- Bolts a complete servo drive to the user's machine.
- Datum: centre of the mounting pattern, on the gearbox's end face; x lengthwise, z toward the user's hub. Sizes in mm.
- Machine frame: six M6 bolts at x ±76, y 0 and ±27, in home-drilled holes.
- Gearbox axis at x 28.5, y 0. Its bearing's outer ring, 40 diameter, stands 3.5 proud, must be centred and held down, and may be covered only outside 35 diameter.
- On a 52 circle about that axis: four M5 threads at 45° and every 90°, and two 4 mm dowels at 22.5° and 202.5°, 4 proud.
- Case: front and back walls, up to 121 wide and 3 thick, outer faces 76 apart, rise to z 5. The back one comes off; it has 2.7 holes at x ±38, z 2.5.
- Top limit z 5; 100 a year.
- Loads: 81 N m about the axis, and 1,620 N sideways at z 21.

Almost everything here is an outline or a hole, so the flange is laser-cut from 5 mm 5052 plate, then milled and drilled. At 171 x 76 mm it leaves 5.5 mm of metal outside the bolt holes.

The side load acts 18.5 mm above mid-plate: 1,620 × 18.5 = 30 N m. If one end took it all, the 52 mm of metal left beside its three bolt holes would see 30,000/(52 × 5²/6) = 138 MPa, which 5052-H32 bears.

A pocket of 40.03 mm, 3.55 deep, centres the bearing ring. The 35 mm opening above leaves a lip that holds it down to within 0.05 mm. Countersinks keep the M5 heads flush, and the dowels, not the screws, take the torque.

The bolt holes are 8 mm, for 1 mm of play round M6. Notches 121.6 mm wide receive the walls, and two M2.5 threads in the rear edge hold the removable one.

The part in CadQuery (millimetres):

```python
"""Flange."""

from math import cos, radians, sin
import cadquery as cq

PITCH = {2.5: 0.45, 3: 0.5, 4: 0.7, 5: 0.8}
CLEARANCE = {2.5: 2.7, 3: 3.4, 4: 4.5, 5: 5.5}
SINK = 2.24  # ISO 10642 head, in diameters
CASE_W, CASE_D, CASE_H, WALL = 127, 76, 144, 3
TONGUE_W, INSIDE_D = CASE_W - 2 * WALL, CASE_D - 2 * WALL
FLOOR_SCREW_X = 38
BACK_THREAD = 7  # depth of the two M2.5 threads that hold the case's back wall on the flange's edge
FLANGE_L, FLANGE_T, FLANGE_R, TONGUE_PLAY = 171, 5, 6, 0.3
MOUNT_D, MOUNT_X, MOUNT_PITCH = 8, 76, 27
GEARBOX_X = 28.5
FACE_PCD = 52  # the usual output face of a size 60 gearhead
DOWEL_HOLE = 4.03
DOWEL_ANGLE = 22.5
OUT_BEARING_D = 40
OUT_BEARING_W = 17.5
OUT_BEARING_Z = 130
PILOT_D = OUT_BEARING_D + 0.03
FLANGE_LIP_D = 35
OUT_CLIP_Z = OUT_BEARING_Z + OUT_BEARING_W
PILOT_H = OUT_CLIP_Z - CASE_H + 0.05


def polar(r, angle):
    return r * cos(radians(angle)), r * sin(radians(angle))


def drill_depth(size, depth):
    """How deep the tap drill goes for a blind thread."""
    return depth + 3 * PITCH[size]


def tapped_holes(plane, points, size, depth):
    """Blind threads along the plane's normal, with their tap drill's run-out."""
    places = cq.Workplane(plane).pushPoints(points)
    thread = places.circle(size / 2).extrude(depth)
    drill = places.circle((size - PITCH[size]) / 2).extrude(drill_depth(size, depth), combine=False)
    return thread.union(drill)


HIGH_SCREWS = [(x, CASE_H + FLANGE_T / 2) for x in (-FLOOR_SCREW_X, FLOOR_SCREW_X)]
FACE_SCREWS = [polar(FACE_PCD / 2, 45 + 90 * k) for k in range(4)]
DOWELS = [polar(FACE_PCD / 2, DOWEL_ANGLE + 180 * k) for k in range(2)]


def flange_blank():
    return (
        cq.Workplane("XY")
        .rect(FLANGE_L, CASE_D)
        .extrude(FLANGE_T)
        .edges("|Z")
        .fillet(FLANGE_R)
        .pushPoints([(0, -CASE_D / 2), (0, CASE_D / 2)])
        .rect(TONGUE_W + 2 * TONGUE_PLAY, 2 * WALL)
        .cutThruAll()
        .rarray(2 * MOUNT_X, MOUNT_PITCH, 2, 3)
        .circle(MOUNT_D / 2)
        .cutThruAll()
        .pushPoints([(GEARBOX_X, 0)])
        .circle(FLANGE_LIP_D / 2)
        .cutThruAll()
    )


flange = (
    flange_blank()
    .pushPoints([(GEARBOX_X, 0)])
    .circle(PILOT_D / 2)
    .cutBlind(PILOT_H)
    .faces(">Z")
    .workplane(origin=(GEARBOX_X, 0, FLANGE_T))
    .pushPoints(FACE_SCREWS)
    .cskHole(CLEARANCE[5], SINK * 5, 90)
    .pushPoints(DOWELS)
    .hole(DOWEL_HOLE)
)

back_edge = cq.Plane(origin=(0, INSIDE_D / 2, -CASE_H), xDir=(1, 0, 0), normal=(0, -1, 0))
flange = flange.cut(tapped_holes(back_edge, HIGH_SCREWS, 2.5, BACK_THREAD))

result = flange
```
